Visible face panel for the shallow drawers of a workbench, 40,000 a year. Drawers sit in openings 518 mm wide between posts, one above another at 149 mm pitch. Shut, the face is flush with the posts, with even gaps of 2 to 4 mm.

Take the centre of the face as datum. Two M4 screws from inside hold a handle, at ±160 mm and 7.5 mm up. A reinforcement 450 mm long and 30 mm high is welded behind, centred on the screws. The drawer box, 489.6 mm wide, is spot welded to the panel's rear. The slides beside the box start 20 mm behind the face.

People tug the handle with up to 300 N, and reach over the top edge into the drawer with bare hands. The drawer is painted after welding.

Gaps of 2.5 mm all round give a face of 513 x 146.5 mm. A flat 1.2 mm sheet that size would flex and show raw edges, so I make it a shallow pan in DC01 with flanges on all four sides.

The upper flange is hemmed, because hands pass over it, and is 16 mm deep. The others are 14.2 mm deep, and those at the sides stop 5.8 mm short of the slides. The box fits between the side flanges and welds to the flat rear of the face.

Folds stop 2.5 mm short of the corners so that the bends do not collide. From 3 mm behind the face the flanges run on and meet with a 0.3 mm gap, so the corners look closed without welding.

The two handle holes are 4.5 mm. A compound die pierces and blanks in one stroke, which suits 40,000 a year, then the brake hems and flanges.

The model, in CadQuery:

```python
"""Short front. A shallow pan, face down, with closed corners and its upper flange, at -y, hemmed."""

import cadquery as cq

BAY_W = 518
SHEET = 1.2  # thickness of the panel's sheet
M4_CLEAR = 4.5
ROW_PITCH = 149
GAP = 2.5
FRONT_W = BAY_W - 2 * GAP
SHORT_H = ROW_PITCH - GAP
FRONT_D, EAR_Z, CORNER_GAP = 16, 3, 0.3  # from EAR_Z behind the face, the flanges meet at the corners
FRONT_RELIEF = 2.5
HEM_R, HEM_L = SHEET / 2, 6
PULL_PITCH = 320
SCREW_UP = 7.5


def channel(plane, width, height, t):
    """Section of a folded U with these outside sizes, its back on the first axis; the inside radius is one thickness."""
    x, r = width / 2, 2 * t
    return (
        cq.Workplane(plane)
        .moveTo(-x, height)
        .lineTo(-x, r)
        .tangentArcPoint((r - x, 0), relative=False)
        .lineTo(x - r, 0)
        .tangentArcPoint((x, r), relative=False)
        .lineTo(x, height)
        .lineTo(x - t, height)
        .lineTo(x - t, r)
        .tangentArcPoint((x - r, t), relative=False)
        .lineTo(r - x, t)
        .tangentArcPoint((t - x, r), relative=False)
        .lineTo(t - x, height)
        .close()
    )


def hem(outside, height):
    """Section of a rim folded inward over a wall whose outer face is at -y, `outside` from the middle."""
    r = HEM_R + SHEET
    y, z = r - outside, height - r
    return (
        cq.Workplane("YZ")
        .moveTo(y - r, z)
        .threePointArc((y, height), (y + r, z))
        .lineTo(y + r, z - HEM_L)
        .lineTo(y + HEM_R, z - HEM_L)
        .lineTo(y + HEM_R, z)
        .threePointArc((y, z + HEM_R), (y - HEM_R, z))
        .close()
    )


height = SHORT_H

t, x, y, wall = SHEET, FRONT_W / 2, height / 2, FRONT_D - HEM_R - SHEET
front = channel("XZ", FRONT_W, wall, t).extrude(y - FRONT_RELIEF, both=True)
for section in channel("YZ", height, wall, t), hem(y, FRONT_D):
    front = front.union(section.extrude(x - FRONT_RELIEF, both=True))

# the flanges run on past their folds
ears = cq.Workplane("XY", origin=(0, 0, EAR_Z))
front = front.union(
    ears.rarray(1, height - t, 1, 2).rect(FRONT_W, t).extrude(wall - EAR_Z)
).union(
    ears.rarray(FRONT_W - t, 1, 2, 1)
    .rect(t, height - 2 * (t + CORNER_GAP))
    .extrude(wall - EAR_Z)
)

front = front.cut(
    cq.Workplane("XY")
    .pushPoints([(s * PULL_PITCH / 2, -SCREW_UP) for s in (-1, 1)])
    .circle(M4_CLEAR / 2)
    .extrude(FRONT_D)
)

result = front
```
